This part closes the motor of a robot joint and carries its rear bearing, brake and electronics; heights are from the motor housing's rim, which is 145 mm outside and 130 mm in bore, with four M4 threads on a 138 mm circle. The bearing, 52 mm outside, lies from −4.7 to 2.3 mm, takes 0.5 kN of thrust both ways and is held by a 69 × 3.04 mm ring with four M3 screws on a 60 mm circle; the rotor's face turns at −8 mm, its shaft is 44 mm thick there, and the windings end at −3.5 mm, bored 96.6 mm. A 120 mm brake of up to 10 N m sits at 5.5 mm with three M4 screws on a 111 mm circle, four M4 pillars stand on a 132 mm circle, and a heat block has two M4 screws at (−68.5, ±8). Three 4.5 mm motor leads leave at 210°; on their circles, evenly spaced, the housing's threads start at −30°, the ring's screws at 15°, the brake's at 0° and the pillars at 45°; 240 a year.

Bearing, brake and motor have to share one axis, so their seats are turned in one piece of 6061-T6, from both sides.

The plate is 7 mm thick at the rim, with a 129.96 mm pilot 2 mm deep in the housing; that stays 1.5 mm off the windings. A 66 mm hub reaches down inside them to −6 mm, 2 mm from the rotor, so the bearing adds little length.

A 1.3 mm lip under the bearing takes thrust one way and the screwed ring takes it the other. The ring's recess is cut 0.2 mm below the bearing's face, so the ring nips the bearing and not the plate. The brake drops 1.5 mm into a 120.04 mm pilot, just clear of the ring.

The threads for brake, pillars, heat block and ring go right through, which is simple to tap. A notch 14.5 mm wide, open at the rim, lets the three leads out side by side.

The model, in build123d:

```python
"""Shoulder end plate. z = 0 is the joint's seam, so the motor housing's rim lies at z = 151.5; the brake's side is up."""

import math
from dataclasses import dataclass
from functools import cache
from build123d import *

UPPER_ARM, FOREARM = 812, 685  # axis to axis; with one wrist offset they make the reach
YAW, LEAN, ELBOW_BEND = -12, 39, 105  # J1 from the plate's length, J2 from upright, J3 from straight
PITCH = {3: 0.5, 4: 0.7, 5: 0.8, 6: 1, 8: 1.25, 10: 1.5, 12: 1.75, 16: 2}
CLEAR = {3: 3.4, 4: 4.5, 5: 5.5, 6: 6.6, 8: 9, 10: 11, 12: 13.5}
HEAD = {3: 5.5, 4: 7, 5: 8.5, 6: 10, 8: 13, 10: 16, 12: 18}  # ISO 4762, class 12.9; set with thread locker, but with a dry nylon patch in the PC-ABS caps, which the liquid cracks
LEAD = 0.5  # lead-in chamfer
PLAY = 0.04
SEAT_PLAY = 0.08
KEY_BACK = 4
SEAM = 1  # running gap between two links
BAND_STEP = 0.8
HEAD_SINK = 0.3
FOAM_SQUEEZED = 1.4
X = Vector(1, 0, 0)
Z = Vector(0, 0, 1)
FLIP = Rot(180, 0, 0)


def polar(radius, degrees):
    return radius * math.cos(math.radians(degrees)), radius * math.sin(math.radians(degrees))


def frame(origin, z_dir, x_dir):
    return Location(Plane(origin, x_dir=x_dir, z_dir=z_dir))


@dataclass(frozen=True)
class Bolts:
    """A circle of cap screws; their heads bear at the height seat, and their shanks point along way."""

    size: int
    length: float
    circle: float
    count: int
    seat: float
    way: int = -1
    start: float = 0

    @property
    def points(self):
        return [polar(self.circle / 2, self.start + k * 360 / self.count) for k in range(self.count)]

    @property
    def places(self):
        return [Pos(x, y, self.seat) * (FLIP if self.way > 0 else Pos()) for x, y in self.points]

    def thread_depth(self, face):
        """Of a blind hole that starts at the height face: two pitches past the screw's tip."""
        return math.ceil(self.length - abs(face - self.seat) + 2 * PITCH[self.size])


@dataclass(frozen=True)
class Socket:
    """Where two links meet: a spigot in a bore, a key pin that lets it in one way only, radial countersunk screws, and a flush band over their heads.
     The mouth lies on z = 0 and looks along +z.
    Pin, screws"""

    name: str
    outside: float
    bore: float
    depth: float
    spigot_wall: float
    size: int
    length: float
    count: int

    @property
    def step(self):
        return self.outside - 2 * BAND_STEP

    @property
    def angles(self):
        return [(k + 0.5) * 360 / self.count for k in range(self.count)]

    def radial(self, diameter):
        return [Rot(0, 0, a) * Pos(diameter / 2, 0, -self.depth / 2) * Rot(0, 90, 0) for a in self.angles]

    @property
    def places(self):
        return self.radial(self.step - 2 * HEAD_SINK)

    @property
    def key(self):
        return frame((self.step / 2, 0, KEY_BACK - self.depth), X, Z)


BASE_SOCKET = Socket("Base", outside=193, bore=174, depth=20, spigot_wall=10, size=6, length=20, count=24)
ARM_SOCKET = Socket("Arm", outside=170, bore=152, depth=20, spigot_wall=10, size=6, length=20, count=24)
ELBOW_SOCKET = Socket("Elbow", outside=146, bore=128, depth=16, spigot_wall=8, size=5, length=16, count=18)
WRIST_SOCKET = Socket("Wrist", outside=104, bore=90, depth=12, spigot_wall=7, size=4, length=12, count=12)
BALL_BEARING = {25: ("6805", 37), 30: ("6806", 42), 40: ("6808", 52), 50: ("6810", 65)}  # by bore: name, outside
BALL_WIDTH, END_PLATE, PILOT, BOARD, LINER_WALL, SHIM = 7, 7, 2, 2, 0.5, 0.15
SPRING_GAP = 0.8
READER_GAP = 0.7
RETAINER, RETAINER_ROOM, RETAINER_NIP, BEARING_LIP, BRAKE_SINK = 3.04, 3.2, 0.2, 1.3, 1.5  # the rotor's fixed bearing, and the brake's pilot over it
NOTCH_CORNER = 3.175
HEAT_SCREW_Y = 8
HEAT_PAD_SQUEEZED = 1.4
HEAT_GAP = 2.5
BACK_CROWN, BACK_CORNER, BACK_SHOULDER = 2, 0.5, 0.3  # the ribbed back of a housing, in barrel radii
GROOVE_DEPTH = 1.8
CAP_FRONT_ANGLE, CAP_BACK_ANGLE = 35, 40


@dataclass(frozen=True)
class Lead:
    """A lead that is d thick, and its keyed plug: how high that stands over the board when mated, and the pitch of its contacts."""

    d: float
    plug: str
    plug_h: float
    pitch: float


HEAVY_TWIN, LIGHT_TWIN = Lead(3.2, "XT60", 26, 7.2), Lead(2.2, "XT30", 21, 5)  # flat twins of 4 and 1.5 mm2, two side by side in each harness
HEAVY_PHASE, LIGHT_PHASE = Lead(4.5, "Mega-Fit", 23, 5.7), Lead(3.5, "Micro-Fit", 18, 3)  # four cores a phase, of 1.3 and 0.5 mm2


class Joint:
    """One size of joint. Its axis is z: the seam at z = 0, the output below it, the cap on top, the branch toward +x."""

    def __init__(j, name, **sizes):
        j.name = name
        j.__dict__.update(sizes)
        j.radius = j.barrel / 2
        # heights, from the output end up
        j.seal_z = j.lip + 1
        j.bearing_z = j.seal_z + j.seal_w + 1
        j.case_z = j.bearing_z + j.bearing_w
        j.seat_z = j.case_z + j.case_flange
        j.ring_z = j.seat_z + j.ring
        j.boss_z = j.case_z + 1
        j.hub_z = j.boss_z - SHIM
        j.spline_z = j.boss_z + j.cup
        j.tube_seal_z = j.spline_z + 1.5 + j.tube_seal_w
        j.nose_z = j.tube_seal_z + 0.5
        j.motor_z = j.spline_z + j.spline_w
        j.shaft_seal_z = j.motor_z + PILOT + 1
        j.front_z = j.shaft_seal_z + j.shaft_seal_w + 2
        j.spring_z = j.front_z - SPRING_GAP
        j.web_z = j.spring_z - 1
        j.stack_z = j.front_z + BALL_WIDTH + 1 + j.winding
        j.stack_top = j.stack_z + j.stack
        j.can_top = j.stack_top + j.winding + 3.5
        j.plate_top = j.can_top + END_PLATE
        j.brake_z = j.plate_top - BRAKE_SINK
        j.retainer_z = j.brake_z - RETAINER_ROOM
        j.rear_z = j.retainer_z - BALL_WIDTH
        j.brake_top = j.brake_z + j.brake_h
        j.code_z = j.brake_top + 2
        j.reader_z = j.code_z + 3.5 + READER_GAP
        j.reader_top = j.reader_z + 1.6
        j.board_z = j.plate_top + j.pillar
        j.board_top = j.board_z + BOARD
        j.cap_z = j.rim_z + FOAM_SQUEEZED
        # diameters that follow from others
        j.brake_seat, j.flats, j.code_seat = j.rear - 1, j.rear - 4, j.rear - 5
        j.code_d, j.seat_d = j.tube + 22, j.bearing_od + SEAT_PLAY
        j.retainer_d, j.liner_bore, j.board_bore = BALL_BEARING[j.rear][1] + 17, j.tube_bore - 2 * LINER_WALL, j.tube + 8
        # screws
        sink = j.bearing_screw[0] + 0.5
        j.head_room = j.spline_screw[0] + 0.5
        j.bearing_bolts = Bolts(*j.bearing_screw, j.bearing_z + sink, 1)
        j.flange_bolts = Bolts(*j.flange_screw, j.lip, 1)
        j.flex_bolts = Bolts(*j.flex_screw, j.boss_z - j.hub_floor, 1)
        j.spline_bolts = Bolts(*j.spline_screw, j.case_z + j.head_room, 1)
        j.wave_bolts = Bolts(*j.wave_screw, j.spline_z + 0.5, 1)
        j.plate_bolts = Bolts(j.small, j.plate_screw, j.can_circle, 4, j.plate_top, start=-30)
        j.pillar_bolts = Bolts(j.small, 6, j.pillar_circle, 4, j.plate_top, start=45)
        j.board_bolts = Bolts(j.small, 8, j.pillar_circle, 4, j.board_top, start=45)
        j.brake_bolts = Bolts(j.small, j.brake_screw, j.brake_d - 2 * j.small - 1, 3, j.brake_top)
        j.reader_bolts = Bolts(3, 12, j.code_d + 9, 2, j.reader_top, start=90)
        j.retainer_bolts = Bolts(3, 10, BALL_BEARING[j.rear][1] + 8, 4, j.retainer_z + RETAINER, start=15)
        j.case_bore = j.spline_bolts.circle + HEAD[j.spline_bolts.size] + 1.5
        j.case_spigot = j.case_bore + 3.5
        j.flex_pins = [polar(j.flex_bolts.circle / 2, a + 180 / j.flex_bolts.count) for a in (0, 180)]
        # the cap's screws: two beside the branch, two in the corners of the back
        r = j.radius
        j.corner_x = math.sqrt((BACK_CROWN - BACK_CORNER) ** 2 - BACK_SHOULDER**2) * r - (BACK_CROWN - j.back) * r
        front = polar(r - j.boss_inset, CAP_FRONT_ANGLE)
        dx, dy = polar(BACK_CORNER * r - j.boss_inset, CAP_BACK_ANGLE)
        j.cap_points = [(x, side * y) for x, y in (front, (-j.corner_x - dx, BACK_SHOULDER * r + dy)) for side in (1, -1)]
        j.cap_seat = j.cap_screw - 2 * j.small - FOAM_SQUEEZED
        j.cap_thread = 2 * j.small + 2
        j.cap_places = [Pos(x, y, j.cap_z + j.cap_seat) for x, y in j.cap_points]
        j.bolt_sets = {"bearing": j.bearing_bolts, "flange": j.flange_bolts, "flexspline": j.flex_bolts, "spline": j.spline_bolts, "cam": j.wave_bolts,
                       "plate": j.plate_bolts, "brake": j.brake_bolts, "reader": j.reader_bolts, "board": j.board_bolts}
        j.screw_sets = {"cap": j.cap_points, "retainer": j.retainer_bolts.points, **{name: bolts.points for name, bolts in j.bolt_sets.items()}}
        # centres of the grooves in the ribbed back
        rise = [(k - (j.grooves - 1) / 2) * j.groove_pitch for k in range(j.grooves)]
        out = BACK_CROWN * r + j.groove_d / 2 - GROOVE_DEPTH
        j.groove_points = [((BACK_CROWN - j.back) * r - math.sqrt(out**2 - y**2), y) for y in rise]
        # sockets, all on top of the drive board: a row of twin, signals and twin for the hollow shaft, and one for the branch
        j.heavy = j.amps > 10
        j.phase = HEAVY_PHASE if j.heavy else LIGHT_PHASE
        j.axis_plugs, j.branch_plugs = ([(k * j.plug_pitch, side * j.plug_row) for k in (-1, 0, 1)] for side in (-1, 1))
        j.ways = [(k * 0.23 * j.liner_bore, (-0.14 if k else 0.24) * j.liner_bore) for k in (-1, 0, 1)]  # of the three leads in the shaft
        j.ribbon_x, j.encoder_plug = j.tube / 2 + 2, (j.tube / 2 + 15, 0)
        # the leads of motor and brake rise on either side of the board's tongue
        reach = j.board_back - (10 if j.heavy else 8)
        j.motor_plug, j.brake_plug, j.brake_rise = (-reach, 0), (-reach, j.board_tongue - 5), (14 - reach, j.board_tongue + 3)
        j.motor_rises = [(j.rise_x + k * (j.phase.d + 0.5), -j.board_tongue - j.phase.d / 2 - 1) for k in (-1, 0, 1)]
        # the larger drives have a block that leads the heat of switches and motor into the housing's ribbed back
        j.heat_points = [(-math.sqrt((j.can_circle / 2) ** 2 - HEAT_SCREW_Y**2), side * HEAT_SCREW_Y) for side in (1, -1) if j.heavy]
        j.heat_in, j.heat_step_x, j.heat_out = -j.brake_d / 2 - 1.5, 7 - reach, j.wall + GROOVE_DEPTH + HEAT_GAP - j.back * r
        j.heat_top = j.board_z - HEAT_PAD_SQUEEZED


SHOULDER = Joint(
    "Shoulder", barrel=195, wall=5, branch_z=111, back=1.26, back_z=27, rim_z=216, cap_h=24, cap_edge=15, blend=5, socket=BASE_SOCKET,
    grooves=5, groove_pitch=16, groove_d=9.525, boss_inset=9, small=4, cap_screw=20,
    lip=3, collar=168, seal_w=8, bearing_od=184, bearing_id=108, bearing_w=20, rollers=146, case_flange=14, ring=14, throat=157,
    gear=45, ratio=160, rated=790, peak=1147, speed=110, spline_od=155, spline_w=19, pilot=124, teeth_d=114, cup=38,
    boss=72, boss_bore=36, boss_w=9, hub_floor=12, hub_bore=98, clamp_w=14, tube=28, tube_bore=24, tube_seal_w=4,
    stator=130, stack=26, winding=6.5, rim=2.8, stator_bore=94, rotor_bore=72, slots=24, torque=6.6, amps=41,
    can=145, can_circle=138, can_base=25, shaft_bore=29, wave_bore=35, front=50, rear=40, shaft_seal_w=5, waves=6, flex_pin=(4, 20),
    brake_d=120, brake_h=18, brake_torque=10, brake_watts=14, brake_screw=25, plate_screw=16, pillar=30, pillar_circle=132,
    board_d=146, board_back=108, board_tongue=33, plug_row=42, plug_pitch=14, shaft_twin=HEAVY_TWIN, branch_twin=HEAVY_TWIN, notch_angle=210, rise_x=-78,
    bearing_screw=(6, 40, 171, 16), flange_screw=(6, 25, 120, 12), flex_screw=(10, 35, 54, 8),
    spline_screw=(8, 65, 140, 16), wave_screw=(4, 25, 42, 6),
    grams=dict(outer=1290, inner=1130, spline=1050, flexspline=500, wave=740, stack=1100, windings=430, rotor=610, brake=700, armature=190, disc=80))
ELBOW = Joint(
    "Elbow", barrel=158, wall=4.5, branch_z=94, back=1.26, back_z=9, rim_z=190, cap_h=20, cap_edge=13, blend=5, socket=ELBOW_SOCKET,
    grooves=5, groove_pitch=13, groove_d=9.525, boss_inset=7.5, small=4, cap_screw=16,
    lip=2, collar=138, seal_w=6, bearing_od=152, bearing_id=80, bearing_w=15, rollers=118, case_flange=10, ring=11, throat=136,
    gear=40, ratio=120, rated=360, peak=650, speed=150, spline_od=135, spline_w=17, pilot=110, teeth_d=102, cup=34,
    boss=64, boss_bore=32, boss_w=8, hub_floor=10, hub_bore=68, clamp_w=12, tube=20, tube_bore=16.5, tube_seal_w=4,
    stator=115, stack=23, winding=5, rim=2.8, stator_bore=84, rotor_bore=64, slots=24, torque=4, amps=25,
    can=130, can_circle=123, can_base=14, shaft_bore=21, wave_bore=26, front=40, rear=30, shaft_seal_w=4, waves=5, flex_pin=(4, 20),
    brake_d=98, brake_h=18, brake_torque=6, brake_watts=12, brake_screw=25, plate_screw=16, pillar=28, pillar_circle=108,
    board_d=122, board_back=90, board_tongue=33, plug_row=36, plug_pitch=14, shaft_twin=LIGHT_TWIN, branch_twin=HEAVY_TWIN, notch_angle=210, rise_x=-65,
    bearing_screw=(4, 30, 143.5, 16), flange_screw=(6, 20, 96, 12), flex_screw=(10, 30, 50, 8),
    spline_screw=(6, 55, 120, 16), wave_screw=(3, 20, 32, 4),
    grams=dict(outer=720, inner=690, spline=760, flexspline=340, wave=560, stack=750, windings=290, rotor=460, brake=480, armature=130, disc=50))
WRIST = Joint(
    "Wrist", barrel=106, wall=4, branch_z=85, back=1.36, back_z=3, rim_z=146, cap_h=30, cap_edge=9, blend=3, socket=WRIST_SOCKET,
    grooves=4, groove_pitch=10.5, groove_d=6.35, boss_inset=5.5, small=3, cap_screw=25,
    lip=2, collar=88, seal_w=5, bearing_od=100, bearing_id=46, bearing_w=12, rollers=74, case_flange=8, ring=9, throat=86,
    gear=25, ratio=100, rated=87, peak=204, speed=180, spline_od=85, spline_w=10, pilot=67, teeth_d=63.5, cup=24,
    boss=40, boss_bore=20, boss_w=5, hub_floor=8, hub_bore=40, clamp_w=7, tube=16, tube_bore=13, tube_seal_w=3,
    stator=70, stack=18, winding=5, rim=2, stator_bore=51, rotor_bore=40, slots=18, torque=1.25, amps=10,
    can=82, can_circle=76, can_base=14, shaft_bore=17, wave_bore=20, front=30, rear=25, shaft_seal_w=4, waves=4, flex_pin=(3, 16),
    brake_d=68, brake_h=15, brake_torque=2, brake_watts=7, brake_screw=20, plate_screw=12, pillar=28, pillar_circle=76,
    board_d=84, board_back=61, board_tongue=24, plug_row=24, plug_pitch=11, shaft_twin=LIGHT_TWIN, branch_twin=LIGHT_TWIN, notch_angle=205, rise_x=-45,
    bearing_screw=(3, 25, 92, 12), flange_screw=(4, 16, 56, 8), flex_screw=(5, 20, 30, 8),
    spline_screw=(4, 40, 75, 16), wave_screw=(3, 16, 25, 4),
    grams=dict(outer=300, inner=235, spline=210, flexspline=84, wave=126, stack=175, windings=95, rotor=112, brake=200, armature=70, disc=25))


@dataclass(frozen=True)
class Housing:
    """A joint's casting: the barrel of its size, and a branch of that length which ends in that socket."""

    joint: Joint
    socket: Socket
    branch: float

    @property
    def mouth(self):
        return frame((self.branch, 0, self.joint.branch_z), X, Z)


BASE_HOUSING = Housing(SHOULDER, BASE_SOCKET, 124)
SHOULDER_HOUSING = Housing(SHOULDER, ARM_SOCKET, 123)
ELBOW_HOUSING = Housing(ELBOW, ELBOW_SOCKET, 101)
WRIST_HOUSING = Housing(WRIST, WRIST_SOCKET, 67)
ROOT_BRANCH = 100
ROOT_SIDE = frame((ROOT_BRANCH, 0, 0), X, Z)
PLATE_TOP = 118
FOOT_H = 139
TOOL_BODY = 31
TOOL_BOSS = 11
TOOL_FACE = -TOOL_BODY - TOOL_BOSS
STEM_FLANGE = 10
STEM_L = 341.5
BRIDGE_T = 7.94
BAR_H = 40
CUP_H = 44
CUP_HEX_H = 5
WRIST_RISE = PLATE_TOP + FOOT_H + SEAM + SHOULDER.branch_z + polar(UPPER_ARM, LEAN)[0] + polar(FOREARM, LEAN + ELBOW_BEND)[0]
CUP_DROP = WRIST.branch_z + SEAM - TOOL_FACE + STEM_FLANGE + STEM_L + BRIDGE_T + BAR_H + CUP_HEX_H + CUP_H
DECK = Pos(0, 0, CUP_DROP - WRIST_RISE)  # the top of the station's cabinet; the cups reach below it, down to z = 0
ARM = DECK * Rot(0, 0, YAW)
FOOT_MOUTH = ARM * Pos(0, 0, PLATE_TOP + FOOT_H) * Rot(0, 0, -90)
OFF_SEAM = Pos(0, 0, SEAM)
FROM_BRANCH = Rot(0, 0, 180) * FLIP  # a spigot that leaves one mouth and enters another
J1 = FOOT_MOUTH * OFF_SEAM
J2_OUT = J1 * BASE_HOUSING.mouth * OFF_SEAM
J2 = J2_OUT * Rot(0, 0, LEAN)
UPPER_FROM = J2 * SHOULDER_HOUSING.mouth
UPPER_TO = UPPER_FROM * Pos(0, 0, UPPER_ARM - SHOULDER_HOUSING.branch - ELBOW_HOUSING.branch) * FLIP
J3 = UPPER_TO * ELBOW_HOUSING.mouth.inverse()
J3_OUT = J3 * Rot(0, 0, 180 + ELBOW_BEND)
ROOT = J3_OUT * OFF_SEAM.inverse() * ROOT_SIDE.inverse()
FORE_TO = ROOT * Pos(0, 0, FOREARM - WRIST_HOUSING.branch) * FROM_BRANCH
J4 = FORE_TO * WRIST_HOUSING.mouth.inverse()
J4_OUT = J4 * Rot(0, 0, LEAN + ELBOW_BEND - 90)  # holds J5 level
J5 = J4_OUT * OFF_SEAM.inverse() * WRIST_HOUSING.mouth.inverse()
J5_OUT = J5 * Rot(0, 0, 90)
J6 = J5_OUT * OFF_SEAM.inverse() * WRIST_HOUSING.mouth.inverse()
J6_OUT = J6
SHOULDER.frames, SHOULDER.outputs = [J1, J2], [J1, J2_OUT]
ELBOW.frames, ELBOW.outputs = [J3], [J3_OUT]
WRIST.frames, WRIST.outputs = [J4, J5, J6], [J4_OUT, J5_OUT, J6_OUT]


def half_section(*points):
    """The half section of a round piece through (diameter, z); a third number breaks that corner, or rounds it if negative."""
    with BuildSketch(Plane.XZ) as section:
        with BuildLine():
            Polyline(*[(d / 2, z) for d, z, *_ in points], close=True)
        make_face()
        for d, z, *edge in points:
            if edge and edge[0]:
                corner = section.vertices().sort_by_distance((d / 2, z, 0))[0]
                if edge[0] > 0:
                    chamfer(corner, edge[0])
                else:
                    fillet(corner, -edge[0])
    return section.sketch


def through(points, diameter):
    """Holes along z, right through the piece."""
    with Locations(*points):
        Hole(diameter / 2, depth=250)


def lead_notch(j):
    """Width of the notch that lets the motor's leads out, its depth in the motor housing's rim, and the radius at which it starts in the end plate.
    The leads stand up in it, inside the can's outline, while the drive goes through the housing's throat."""
    return 3 * j.phase.d + 1, PILOT + j.phase.d, min(j.stator, j.brake_d) / 2 - j.phase.d


def end_plate_section(j):
    """From the brake's side: the brake's pilot, the retainer's room, and the seat of the fixed bearing with its lip."""
    bearing, hub, low, floor = BALL_BEARING[j.rear][1], j.retainer_bolts.circle + 6, j.rear_z - BEARING_LIP, j.retainer_z - RETAINER_NIP
    return half_section(
        (bearing - 4, low), (hub, low, LEAD), (hub, j.can_top - PILOT), (j.stator - PLAY, j.can_top - PILOT, LEAD), (j.stator - PLAY, j.can_top), (j.can, j.can_top),
        (j.can, j.plate_top, LEAD), (j.brake_d + PLAY, j.plate_top, 0.3), (j.brake_d + PLAY, j.brake_z), (j.retainer_d + 0.5, j.brake_z), (j.retainer_d + 0.5, floor),
        (bearing, floor, LEAD), (bearing, j.rear_z), (bearing - 4, j.rear_z))


@cache
def make_end_plate(j):
    width, _, start = lead_notch(j)
    with BuildPart() as plate:
        revolve(end_plate_section(j))
        through(j.plate_bolts.points, CLEAR[j.small])
        through(j.pillar_bolts.points + j.brake_bolts.points + j.heat_points, j.small)
        through(j.retainer_bolts.points, j.retainer_bolts.size)
        with BuildSketch(Plane.XY.offset(j.plate_top).rotated((0, 0, j.notch_angle))), Locations((start, 0)):
            RectangleRounded(j.can / 2, width, NOTCH_CORNER, align=(Align.MIN, Align.CENTER))
        extrude(amount=-END_PLATE - PILOT, mode=Mode.SUBTRACT)
    return plate.part


result = make_end_plate(SHOULDER)
```
